- Passive link plate of a gripper finger. It keeps the jaw parallel while the finger swings 60°.
- Datum: base pivot's centre, on the plate's face toward the gear head; x to the jaw pivot, 75 mm away; z away from the head.
- Base pin: 6 mm, its end at z = 3.5, with an M3 thread. Countersunk screw.
- Jaw pin: 6 mm, its end at z = -2, M4 thread. Countersunk screw. The jaw's bush flange ends at z = -4.6.
- The head lies 1.1 mm below z = 0, as far as 35 mm from the base pivot. Round the base pin its bush has a flange, 10 mm across, that ends at z = -0.1.
- A driven link swings beside it on the gripper's inner side. Its own base pivot is 15 mm from this plate's. That link bends 4.5 mm outward 32 mm from its own pivot, and at full opening its edge passes 7.5 mm from this plate's base pivot.
- Load: 390 N along the line of the pivots, push or pull.
- Screw heads must be flush. Dry, some oil. 800 a year.

The jaw is narrower than the head, so the plate has to step inward on the way. It runs flat past the head for 36 mm, then drops 4.5 mm by x = 50 in a smooth double curve. A knee 4.5 mm outward at x = 32 follows the driven link, so the two don't meet.

The plate is 9 mm wide and 6 thick. At 390 N, the direct stress with the bending from step and knee comes to about 60 MPa. What decides the alloy is the ends. Behind the 3.5 mm deep base socket and the countersink only 0.8 mm of straight hole is left under the screw head, so it is milled from 7075-T6.

The base eye has a 6.5 mm radius, 1 mm clear of the passing link. The jaw eye has 5.5 mm. Each pin end sits in a blind socket, so the socket takes the load and the screw only clamps.

The part in build123d (millimetres):

```python
"""Outer link right."""

import math
from typing import NamedTuple
from build123d import *

PITCH = {2: 0.4, 2.5: 0.45, 3: 0.5, 4: 0.7, 5: 0.8, 6: 1, 8: 0.75, 12: 1, 20: 0.75}  # fine threads from M8
LEAD_IN = 0.3


class Hole(NamedTuple):
    d: float
    depth: float  # of the thread, the reamed length or the plain hole
    kind: str = "plain"  # plain, tap or ream
    drill: float = 0  # depth of the pilot; 0 goes through
    bore: tuple = ()  # counterbore: diameter, depth
    sink: float = 0  # countersink diameter
    point: int = 118

    @property
    def core(self):
        return {"plain": self.d, "tap": round(self.d - PITCH.get(self.d, 0), 2), "ream": round(self.d - 0.2, 1)}[self.kind]


def polar(r, angle):
    return r * math.cos(math.radians(angle)), r * math.sin(math.radians(angle))


STROKE = 140
INNER_PIVOT = (24, 105.5)
LINK = 75
TIP_INSET, PAD = 11, 0.5  # from a carrier's inner pin to the tip's face, and the rubber on it
GRIP_INSET = TIP_INSET + PAD
SQUEEZE = 0.1  # each jaw shuts so far past touching, for the pins' play and the rubber
CLOSED = math.degrees(math.asin((GRIP_INSET - SQUEEZE - INNER_PIVOT[0]) / LINK))
OPEN = math.degrees(math.asin((GRIP_INSET - INNER_PIVOT[0] + STROKE / 2) / LINK))
MIDWAY = (OPEN + CLOSED) / 2
LINK_WIDE, LINK_THICK, BASE_EYE, TIP_EYE = 9, 6, 6.5, 5.5  # width, thickness and the eyes' radii
KNEE, KNEE_R = (32, 4.5), 12  # along, outward
JOGGLE_FROM, JOGGLE_TO, JOGGLE = 36, 50, 4.5  # the plates step in toward the carrier
PIN_D, BASE_SOCKET, TIP_SOCKET = 6, 3.5, 2.5
BASE_SCREW_HOLE = Hole(3.4, LINK_THICK, sink=6.8)
TIP_SCREW_HOLE = Hole(4.5, LINK_THICK, sink=9)
LOBES = 6
LOBE_D = 7.9
LOBE_R = 0.85
VALLEY_R = 1.3
LOBES_TURN = 90 + MIDWAY  # of the socket in a driven link; not used here


def turned(profile):
    """The solid of a profile [(r, z), ...] about Z."""
    return Solid.revolve(Face(Wire.make_polygon([(r, 0, z) for r, z in profile])), 360, Axis.Z)


def holes(hole, frame, points):
    """Sinks a hole at each point, against the frame's normal."""
    r, core = hole.d / 2, hole.core / 2
    if hole.bore:
        mouth = [(hole.bore[0] / 2, 0), (hole.bore[0] / 2, -hole.bore[1]), (r, -hole.bore[1])]
    else:
        wide = hole.sink / 2 or r + LEAD_IN * (hole.kind != "plain")
        mouth = [(wide, 0), (r, r - wide)] if wide > r else [(r, 0)]
    cone = core / math.tan(math.radians(hole.point / 2))
    foot = [(core, -hole.depth), (core, -hole.drill), (0, -hole.drill - cone)] if hole.drill else [(0, -hole.depth)]
    tool = turned([(0, 0), *mouth, (r, -hole.depth), *foot])
    with Locations([frame.location * Pos(*p) for p in points]):
        add(tool, mode=Mode.SUBTRACT)


def under(z):
    """The face at z that looks toward -Z, the side of the head and the jaw."""
    return Plane((0, 0, z), x_dir=(-1, 0, 0), z_dir=(0, 0, -1))


def link_outline():
    knee = (KNEE[0], -KNEE[1])
    with BuildSketch() as s:
        with BuildLine():
            FilletPolyline((0, 0), knee, (LINK, 0), radius=KNEE_R)
            offset(amount=LINK_WIDE / 2)
        make_face()
        Circle(BASE_EYE)
        with Locations((LINK, 0)):
            Circle(TIP_EYE)
        necks = [v for v in s.vertices() if BASE_EYE / 2 < v.X < BASE_EYE or LINK - TIP_EYE < v.X < LINK - 1]
        fillet([v for v in necks if abs(v.Y) > 2], LINK_WIDE / 2)
    return s.sketch


def lobes(gap=0.0):
    """The six-lobed socket of a driven link plate, or less the gap the shaft end that fits it; this plate has none."""
    step, lobe = 360 / LOBES, LOBE_D / 2 - LOBE_R
    along, aside = polar(lobe, step / 2)
    valley = along + math.sqrt((LOBE_R + VALLEY_R) ** 2 - aside ** 2)
    share = (LOBE_R - gap) / (LOBE_R + VALLEY_R)
    flank = lambda a, side: Vector(polar(lobe, a)) * (1 - share) + Vector(polar(valley, a + side * step / 2)) * share
    with BuildSketch() as s:
        with BuildLine():
            for a in [k * step for k in range(LOBES)]:
                ThreePointArc(flank(a, -1), polar(LOBE_D / 2 - gap, a), flank(a, 1))
                ThreePointArc(flank(a, 1), polar(valley - VALLEY_R - gap, a + step / 2), flank(a + step, -1))
        make_face()
    return s.sketch


driven = False

middle, left, right = (JOGGLE_FROM + JOGGLE_TO) / 2, -2 * BASE_EYE, LINK + 2 * TIP_EYE
socket = lambda depth: Hole(PIN_D, depth, sink=PIN_D + 2 * LEAD_IN)
with BuildPart() as p:
    with BuildSketch(Plane.XZ):
        with BuildLine():
            for z in (0, LINK_THICK):
                Line((left, z), (JOGGLE_FROM, z))
                TangentArc((JOGGLE_FROM, z), (middle, z - JOGGLE / 2), tangent=(1, 0))
                TangentArc((JOGGLE_TO, z - JOGGLE), (middle, z - JOGGLE / 2), tangent=(-1, 0))
                Line((JOGGLE_TO, z - JOGGLE), (right, z - JOGGLE))
            Line((left, 0), (left, LINK_THICK))
            Line((right, -JOGGLE), (right, LINK_THICK - JOGGLE))
        make_face()
    extrude(amount=2 * LINK_WIDE, both=True)
    extrude(link_outline(), 2 * LINK_THICK, both=True, mode=Mode.INTERSECT)
    if driven:
        extrude(Rot(0, 0, LOBES_TURN) * lobes(), BASE_SOCKET, dir=(0, 0, 1), mode=Mode.SUBTRACT)
    else:
        holes(socket(BASE_SOCKET), under(0), [(0, 0)])
    holes(socket(TIP_SOCKET), under(-JOGGLE), [(-LINK, 0)])
    holes(BASE_SCREW_HOLE, Plane.XY.offset(LINK_THICK), [(0, 0)])
    holes(TIP_SCREW_HOLE, Plane.XY.offset(LINK_THICK - JOGGLE), [(LINK, 0)])

result = p.part
```
